Design the left front leg of a dining chair, 600 a year, for heated rooms with mopped floors. Measure heights from the floor and the rest from the leg's vertical axis. Two 35 mm round seat rails arrive at 442 mm, one from the right and one from behind. Their square shoulders stop 18 mm from the axis. Their 11.9 × 19.9 mm upright oval tenons, mitred against each other, are centred at 435 mm, 3 mm toward the chair's outside, and reach 7 mm past the axis. Two 22 mm rungs arrive likewise at 368 mm, with shoulders at 16.5 mm and centred tenons of the same section reaching 4 mm past. Plain 21.9 mm rung ends enter from the right at 292 mm and from behind at 120 mm, their tips 5 mm past the axis. A nailed glide, 15 mm across and 2 mm thick, goes underneath. Cord round the rails tops out at 464 mm. The leg carries up to 650 N.

Two rails and two rungs meet in pairs at one height, so the leg must keep its strength where it is cut from two sides. I turn it from beech, 40 mm round with the grain along it, then bore and mortise it in V-blocks.

The slots are 12 × 20 mm with round ends, 0.1 mm over the tenons and 1 mm deeper. Flat housings seat the shoulders. The top is a low dome at 463 mm, level with the cord, so 13 to 18 mm of end grain covers the rail slots. It narrows to 36 mm at the rim, where the housings, 18 mm from the axis, run out.

The plain rungs get 22 mm flat-bottomed holes, 25 mm deep, with 15 mm of wood behind them.

Below 137 mm the leg tapers to a 22 mm foot, which still surrounds the glide. At the lowest hole it has lost less than 0.5 mm of radius. Over the 15 mm glide the wood sees 650 / 177 = 3.7 MPa. A 1 mm chamfer protects its edge.

CAD program (OpenSCAD, mm):

```openscad
// Left front leg.

$fn = 96;

POST_D = 40;
POST_R = POST_D / 2;
RAIL_Z = 442;
UPPER_RUNG_Z = 368;
FRONT_RUNG_Z = 292;
LOWER_RUNG_Z = 120;
RUNG_D = 22;
RAIL_D = 35;
BORE_DEPTH = 25;
TENON_T = 12;
TENON_H = 20;
TENON_OUT = 3;  // the rails' tenons lie outboard of the axis, which lengthens them
TENON_DROP = 7;  // and low in the front legs, which leaves end grain above them
RAIL_SEAT = 18;
RUNG_SEAT = 16.5;
SEAT_PLAY = 0.2;
TIP_ROOM = 1;
MITRE_CUT = 2;
LEG_TOP_Z = 463;
LEG_TOP_D = 36;
LEG_TOP_TAPER_L = 40;
DOME_H = 5;
DOME_EDGE_R = 3;
LEG_FOOT_D = 22;
LEG_TAPER_L = 135;
FOOT_CHAMFER = 1;
GLIDE_H = 2;
// d, seat, reach, h, out, drop
FRONT_END = [RAIL_D, RAIL_SEAT, TENON_OUT + TENON_T / 2 - MITRE_CUT, TENON_H, TENON_OUT, TENON_DROP];
RUNG_END = [RUNG_D, RUNG_SEAT, TENON_T / 2 - MITRE_CUT, TENON_H, 0, 0];
EPS = 0.01;

// Radius of an arc that strays by off from its tangent over a length of run.
function tangent_r(off, run) = (off * off + run * run) / (2 * off);

// Points of an arc, without its last one.
function arc(c, r, from, to, n) =
    [for (i = [0 : n - 1]) let (a = from + (to - from) * i / n) c + r * [cos(a), sin(a)]];

// Where two circles meet, on the left of the way from c1 to c2.
function meet(c1, r1, c2, r2) =
    let (
        d = norm(c2 - c1),
        u = (c2 - c1) / d,
        a = (r1 * r1 - r2 * r2 + d * d) / (2 * d),
        h = sqrt(r1 * r1 - a * a)
    )
    c1 + a * u + h * [-u[1], u[0]];

function heading(from, to) = atan2(to[1] - from[1], to[0] - from[0]);

// A flat-bottomed blind hole along x, open in front of its mouth.
module bore(mouth, z, d = RUNG_D, depth = BORE_DEPTH) {
    translate([mouth - depth, 0, z])
        rotate([0, 90, 0])
            cylinder(d = d, h = depth + d);
}

// Opens towards +x; inward is +y.
module mortise(z, end) {
    d = end[0];
    seat = end[1];
    reach = end[2];
    h = end[3];
    out = end[4];
    drop = end[5];

    translate([seat + EPS, -out, z - drop])
        rotate([0, -90, 0])
            linear_extrude(seat + reach + TIP_ROOM + EPS)
                hull()
                    for (side = [-1, 1])
                        translate([side * (h - TENON_T) / 2, 0])
                            circle(d = TENON_T);
    bore(seat, z, d + SEAT_PLAY, 0);
}

// Half the leg's section, from the middle of the foot to the crown of the dome.
module leg_outline() {
    sole = [0, GLIDE_H];
    sole_edge = [LEG_FOOT_D / 2 - FOOT_CHAMFER, GLIDE_H];
    foot = [LEG_FOOT_D / 2, GLIDE_H + FOOT_CHAMFER];
    shaft_bottom = [POST_R, GLIDE_H + LEG_TAPER_L];
    shaft_top = [POST_R, LEG_TOP_Z - LEG_TOP_TAPER_L];
    rim = [LEG_TOP_D / 2, LEG_TOP_Z - DOME_H];
    crown = [0, LEG_TOP_Z];

    foot_r = tangent_r(shaft_bottom[0] - foot[0], shaft_bottom[1] - foot[1]);
    foot_c = shaft_bottom - [foot_r, 0];
    top_r = tangent_r(shaft_top[0] - rim[0], rim[1] - shaft_top[1]);
    top_c = shaft_top - [top_r, 0];
    dome_r = tangent_r(crown[1] - rim[1], rim[0]);
    dome_c = crown - [0, dome_r];

    edge_c = meet(top_c, top_r - DOME_EDGE_R, dome_c, dome_r - DOME_EDGE_R);
    edge_from = heading(top_c, edge_c);
    edge_to = heading(dome_c, edge_c);

    polygon(concat(
        [sole, sole_edge],
        arc(foot_c, foot_r, heading(foot_c, foot), 0, 32),
        [shaft_bottom],
        arc(top_c, top_r, 0, edge_from, 16),
        arc(edge_c, DOME_EDGE_R, edge_from, edge_to, 16),
        arc(dome_c, dome_r, edge_to, 90, 24),
        [crown]
    ));
}

// Turns what runs across, along x, into what runs along y.
module along() {
    mirror([1, -1, 0]) children();
}

module mortises() {
    mortise(UPPER_RUNG_Z, RUNG_END);
    mortise(RAIL_Z, FRONT_END);
}

difference() {
    rotate_extrude() leg_outline();

    bore(POST_R, FRONT_RUNG_Z);
    along() bore(POST_R, LOWER_RUNG_Z);

    mortises();
    along() mortises();
}
```
